Design the sliding plate that shuts a carton inlet, so that a hand in the pickup bin cannot reach the machinery. One per machine, 40 a year.

Measures are mm back from the machine's front, and mm above the floor. The inlet runs from 88 to 266 back and from 1,042 to 1,200 up. The plate rises 180 to open. Shut, it stands on a bar whose top is at 1,032. Plastic guides take its edges in grooves 4.4 wide, whose bottoms are at 69.8 and 296.2 back; the guides stand at 1,080 to 1,230 and at 1,280 to 1,430 up. Open, it meets a stop at 1,475.

A rack on the side away from the inlet is held by three M3 screws, 82.5 back, at 1,075, 1,165 and 1,255 when shut. Its drive lifts 16 N. The grooves must not wear.

The grooves and the stop nearly draw this plate. It is 4 mm thick, with 0.4 mm of play in the groove, and 226 mm wide, with 0.2 mm at each edge. It reaches from 1,032 to 1,295 mm, so it meets the stop after exactly 180 mm.

That height also keeps it guided. Shut, its top is 15 mm into the upper guides; open, its foot is still 18 mm in the lower ones. Its lower edge then stands 12 mm above the inlet. Shut, it laps the sill by 10 mm, so no finger gets under it.

I laser-cut it from 6061 aluminium. It weighs 0.64 kg, or 6.3 N, which leaves the drive a good margin with the rack on. In steel it would weigh 18 N, more than the drive lifts. The rack's three holes are tapped M3 in the plate itself, so no nut stands out toward the inlet. Corners are rounded 3 mm. The plate is tumbled and then anodised, to keep its edges smooth in the plastic.

The part in build123d (millimetres):

```python
"""Shutter."""

from build123d import *

MODULE = 1
RACK_HOLE = -5.5
INLET_Z = (1042, 1200)
SHUTTER_LAP = 10
SHUTTER_Y = (70, 296)
SHUTTER_Z = (INLET_Z[0] - SHUTTER_LAP, 1295)
SHUTTER_T = 4
SHUTTER_TEETH = 30
SHUTTER_PINION = (62, 1255)
SHUTTER_RACK_HOLES = (0, 90, 180)


def field(x0, x1, y0, y1, radius=0, mode=Mode.ADD):
    with Locations(((x0 + x1) / 2, (y0 + y1) / 2)):
        if radius:
            RectangleRounded(x1 - x0, y1 - y0, radius, mode=mode)
        else:
            Rectangle(x1 - x0, y1 - y0, mode=mode)


def holes(d, points):
    with Locations(*points):
        Circle(d / 2, mode=Mode.SUBTRACT)


with BuildPart() as shutter:
    with BuildSketch(Plane.YZ):
        field(*SHUTTER_Y, *SHUTTER_Z, 3)
        holes(3, [(SHUTTER_PINION[0] + SHUTTER_TEETH * MODULE / 2 - RACK_HOLE, SHUTTER_PINION[1] - s) for s in SHUTTER_RACK_HOLES])
    extrude(amount=-SHUTTER_T)

result = shutter.part
```
